Please design the cover that closes the lower end of a thin servo and carries one of its fixing points. Datum: centre of the seam; x along the case, depths downward.

- Case at the seam: 30 x 10 mm, corners R1. Its locating ribs reach 3.7 mm down, outer faces 8.26 mm apart.
- Four screws at x ±13.6, y ±3.6: shank 1.4 mm, heads 2.5 x 0.9 mm, seated 4.5 mm down. They clamp the whole case.
- Motor end, 10 x 8 mm at x -6.85, and board, 13 x 7.6 mm at x 5.4: both reach 3.1 mm down, motor tags 4.1 mm. Foam pads, 2 mm thick, must be squeezed to 1.4 mm under them.
- A lead grommet 3.7 mm wide stands on the +x end wall, inward to x 13.0.
- Fixing: one 2 to 2.5 mm wood screw through the thickness, on the centreline, with 10 N sideways.

The pocket leaves 17 mm below the seam. Range -20 to +60 °C; 100,000 a year.

The cover has thin walls, a fixing lug and four clamped corners, so it is injection moulded in PA6-GF30 with 0.55 degrees of draft.

The room is 4.5 mm deep, which puts the floor 1.4 mm under motor and board as the pads need. It is 8.36 mm wide, 0.05 mm a side over the ribs, and its long sides flare by 0.3 mm to lead them in.

Posts of 3 mm carry the screws' clamp straight up to the seam. The heads sit in open corner pockets 1 mm deep, and the floor is thickened by 0.8 mm above them. Pads thicken the end walls to 1.8 mm; one carries the grommet.

The lug is 10 mm wide, 2 mm thick and 6 mm long, blended at its root with R0.8. Its 6.5 x 2.6 mm slot runs across the shaft, so the screw need not be placed exactly, but its clamp alone takes the 10 N. A side core forms it.

The part in CadQuery (millimetres):

```python
"""Bottom cover. z runs up from its bottom face: the seam is at z = 5.5, and the lug hangs below 0."""

import math
import cadquery as cq

LENGTH = 30
THICK = 10
BOTTOM_SEAM = 5.5
WALL, RIB = 1.0, 0.8
CORNER_R = 1.0
SEAM_BREAK = 0.1
DRAFT = 0.55
BASE_STEP, BASE_STEP_H = 0.25, 0.6
ROOM_MORE = 0.18  # the walls round the room are thinner than WALL by this, to clear the motor's flats
EDGE, LEAD_IN = 0.1, 0.3
LUG_T = 2.0
LUG_ROOT_R = 0.8
FOOT_LUG_W, FOOT_LUG_REACH, FOOT_LUG_R = 10, 6, 1.5
SLOT_L = 6.5
SLOT_W = 2.6
SLOT_Z = -3
SCREW_X, SCREW_Y = 13.6, 3.6
HEAD_POCKET_D = 2.7
HEAD_POCKET_H = 1.0
SCREW_HOLE_D = 1.6
POST_D = 3.0
SCREWS = [(i * SCREW_X, j * SCREW_Y) for i in (-1, 1) for j in (-1, 1)]
GROMMET_W = 3.7


def level(z):
    return cq.Workplane("XY", origin=(0, 0, z))


def rounded(length, width, r):
    return cq.Sketch().rect(length, width).vertices().fillet(r)


inner_x, inner_y = LENGTH / 2 - WALL + ROOM_MORE, THICK / 2 - WALL + ROOM_MORE
room_h = BOTTOM_SEAM - WALL
spread = room_h * math.tan(math.radians(DRAFT))  # posts and pads are wider by this at the floor, on each side

cover = (
    level(BOTTOM_SEAM)
    .placeSketch(rounded(LENGTH, THICK, CORNER_R))
    .extrude(-(BOTTOM_SEAM - BASE_STEP_H), taper=DRAFT)
    .faces(">Z")
    .edges()
    .chamfer(SEAM_BREAK)
)
base = (
    level(0)
    .placeSketch(rounded(LENGTH - 2 * BASE_STEP, THICK - 2 * BASE_STEP, CORNER_R - BASE_STEP))
    .extrude(BASE_STEP_H)
    .faces("<Z")
    .edges()
    .fillet(BASE_STEP)
)
cover = cover.union(base)

# Slotted lug, blended into the bottom
lug = (
    level(0)
    .rect(FOOT_LUG_W, LUG_T)
    .extrude(-FOOT_LUG_REACH, taper=DRAFT)
    .faces("<Z")
    .edges("|Y")
    .fillet(FOOT_LUG_R)
)
slot = cq.Workplane("XZ").center(0, SLOT_Z).slot2D(SLOT_L, SLOT_W).extrude(LUG_T, both=True)
cover = (
    cover.union(lug)
    .edges("|X")
    .filter(lambda e: abs(e.Center().z) < 0.01 and abs(e.Center().y) < LUG_T)
    .fillet(LUG_ROOT_R)
    .cut(slot)
)

# Room for the board and the motor's end, less the four screw posts, with a lead-in along both sides
posts = level(WALL).pushPoints(SCREWS).circle(POST_D / 2 + spread).extrude(room_h, taper=DRAFT)
room = level(BOTTOM_SEAM).rect(2 * inner_x, 2 * inner_y).extrude(-room_h, taper=DRAFT).cut(posts)
lead_top = inner_y + LEAD_IN
lead_bottom = lead_top - 2 * LEAD_IN / math.tan(math.radians(60))
lead_in = (
    cq.Workplane("YZ")
    .polyline(
        [
            (-lead_top, BOTTOM_SEAM),
            (-lead_bottom, BOTTOM_SEAM - 2 * LEAD_IN),
            (lead_bottom, BOTTOM_SEAM - 2 * LEAD_IN),
            (lead_top, BOTTOM_SEAM),
        ]
    )
    .close()
    .extrude(SCREW_X - POST_D / 2 - EDGE / 2, both=True)
)
cover = cover.cut(room).cut(lead_in)

# Bosses over the screw heads, ending within the walls
bosses = (
    level(WALL)
    .pushPoints(SCREWS)
    .circle(HEAD_POCKET_D / 2 + RIB)
    .extrude(RIB)
    .intersect(level(WALL).rect(LENGTH - WALL, THICK - WALL).extrude(RIB))
)
cover = cover.union(bosses)

# Pads that stiffen the end walls; one carries the grommet
pads = (
    level(WALL)
    .rarray(2 * inner_x - WALL / 2, 1, 2, 1)
    .rect(1.5 * WALL + 2 * spread, GROMMET_W + 2 * spread)
    .extrude(room_h, taper=DRAFT)
)
cover = cover.union(pads)

# Open pockets for the screw heads
pockets = (
    level(0)
    .pushPoints(SCREWS)
    .circle(HEAD_POCKET_D / 2)
    .extrude(HEAD_POCKET_H)
    .pushPoints([(x + math.copysign(HEAD_POCKET_D / 2, x), y) for x, y in SCREWS])
    .rect(HEAD_POCKET_D, HEAD_POCKET_D)
    .extrude(HEAD_POCKET_H)
    .pushPoints([(x, y + math.copysign(HEAD_POCKET_D / 2, y)) for x, y in SCREWS])
    .rect(HEAD_POCKET_D, HEAD_POCKET_D)
    .extrude(HEAD_POCKET_H)
)
screw_holes = level(0).pushPoints(SCREWS).circle(SCREW_HOLE_D / 2).extrude(BOTTOM_SEAM)
cover = cover.cut(pockets).cut(screw_holes)

result = cover
```
